A vertical light bar on the front of a robot shows its state from across a room. The guide fills a window 13 mm wide, from 283 to 419 mm above the floor, in a painted strip 6.2 mm thick. Its face must be flush with the body, which stands 208 mm ahead of the robot's axis at the window's lower end, 202 mm at 310 mm, 199 mm at 360 mm and 197.5 mm at the top. Twelve blue LEDs sit on a flat board behind it, 187 mm ahead of the axis, and should look like one bar. It is wiped with disinfectant; 200 a year are needed.

The face bends back by about 10 mm over its height, most of it in the lowest third. Flat acrylic would stand proud or have to be formed, so I print the guide in tinted milky resin, already curved.

It is 5 mm thick throughout, following the curve, so the tint looks even from end to end. That is 1.2 mm less than the strip, so nothing sticks out behind.

Between its back and the board there remain about 6 mm at the top and 16 mm at the foot. In that gap the light of the single LEDs spreads before it enters, but that alone does not make one bar of them: they stand about 11 mm apart, and through clear resin each would show as a dot. Milky resin scatters their light over its 5 mm. A sample on the lit board must show that it is milky enough at the top, where the gap is only half the distance between LEDs. At the foot the gap is 2.7 times as wide and little more than a third of the light arrives, so the LEDs get more current toward the foot, up to 2.7 times at the lowest.

The guide is 12.7 mm wide and 135.2 mm long. The 0.15 mm at each side is the glue line, and the 0.4 mm at each end takes up the spread in length of two printed pieces.

CAD program (CadQuery, mm):

```python
"""Light guide."""

import math
import cadquery as cq

WALL = 3
BOND = 0.15
LOWER_ROWS = [(170, 265, 265, 265, 2.65), (191, 254, 254, 254, 2.65), (220, 238, 238, 238, 2.58), (250, 221, 221, 221, 2.48),
              (280, 209, 209, 209, 2.38), (310, 202, 202, 202, 2.32), (360, 199, 199, 200, 2.3), (450, 197, 197, 198, 2.3),
              (560, 196, 196, 196, 2.3), (760, 194, 194, 194, 2.3)]
LIGHT_Z, LIGHT_W = (283, 419), 13


def steps(a, b, count):
    return [a + (b - a) * k / count for k in range(count + 1)]


def blend(rows, z):
    """The row at z, on smooth curves that pass through the given rows and never overshoot them."""
    k = min(max(sum(r[0] <= z for r in rows) - 1, 0), len(rows) - 2)
    h = rows[k + 1][0] - rows[k][0]
    t = (z - rows[k][0]) / h

    def slope(j, i):
        p, q = ((rows[m + 1][i] - rows[m][i]) / (rows[m + 1][0] - rows[m][0]) for m in (max(j - 1, 0), min(j, len(rows) - 2)))
        return 2 * p * q / (p + q) if p * q > 0 else 0

    return [(1 + 2 * t) * (1 - t) ** 2 * rows[k][i] + t * (1 - t) ** 2 * h * slope(k, i)
            + t * t * (3 - 2 * t) * rows[k + 1][i] + t * t * (t - 1) * h * slope(k + 1, i) for i in range(1, len(rows[0]))]


def oval(a, front, rear, n, turn):
    """A point of a rounded square, turn degrees from the front toward +x."""
    s, c = math.sin(math.radians(turn)), -math.cos(math.radians(turn))
    r = (abs(s / a) ** n + abs(c / (front if c < 0 else rear)) ** n) ** (-1 / n)
    return r * s, r * c


def skin_at(rows, z, turn, inset=0.0):
    """A point of the skin at height z, or of the surface that lies inset under it."""
    at = lambda h, t: cq.Vector(*oval(*blend(rows, h), t), h)
    point, h = at(z, turn), z
    for _ in range(3 if inset else 0):
        normal = (at(h, turn + 0.05) - at(h, turn - 0.05)).cross(at(h + 0.05, turn) - at(h - 0.05, turn)).normalized()
        h = z + inset * normal.z
        point = at(h, turn) - normal * inset
    return point


def curve(points):
    return cq.Edge.makeSpline(points, parameters=list(range(len(points))))


def band(rows, z, turns, outer, inner):
    """The outline of a piece of wall in section, between two turns and two insets."""
    count = max(round((turns[1] - turns[0]) / 6), 6)
    a, b = ([skin_at(rows, z, t, inset) for t in steps(*turns, count)] for inset in (outer, inner))
    return cq.Wire.assembleEdges([curve(a), cq.Edge.makeLine(a[-1], b[-1]), curve(b[::-1]), cq.Edge.makeLine(b[0], a[0])])


def wall(rows, heights, turns, outer, inner, pitch=18):
    return cq.Solid.makeLoft([band(rows, z, turns, outer, inner)
                              for z in steps(*heights, max(round((heights[1] - heights[0]) / pitch), 4))])


def light_window(sides=0.0, ends=0.0):
    return (cq.Workplane("XZ", origin=(0, 0, sum(LIGHT_Z) / 2))
            .rect(LIGHT_W - 2 * sides, LIGHT_Z[1] - LIGHT_Z[0] - 2 * ends))


guide = (
    cq.Workplane(obj=wall(LOWER_ROWS, (LIGHT_Z[0] - 4, LIGHT_Z[1] + 4), (-4, 4), 0, WALL + 2, 10))
    .intersect(light_window(BOND, 0.4).extrude(280))
)

result = guide
```
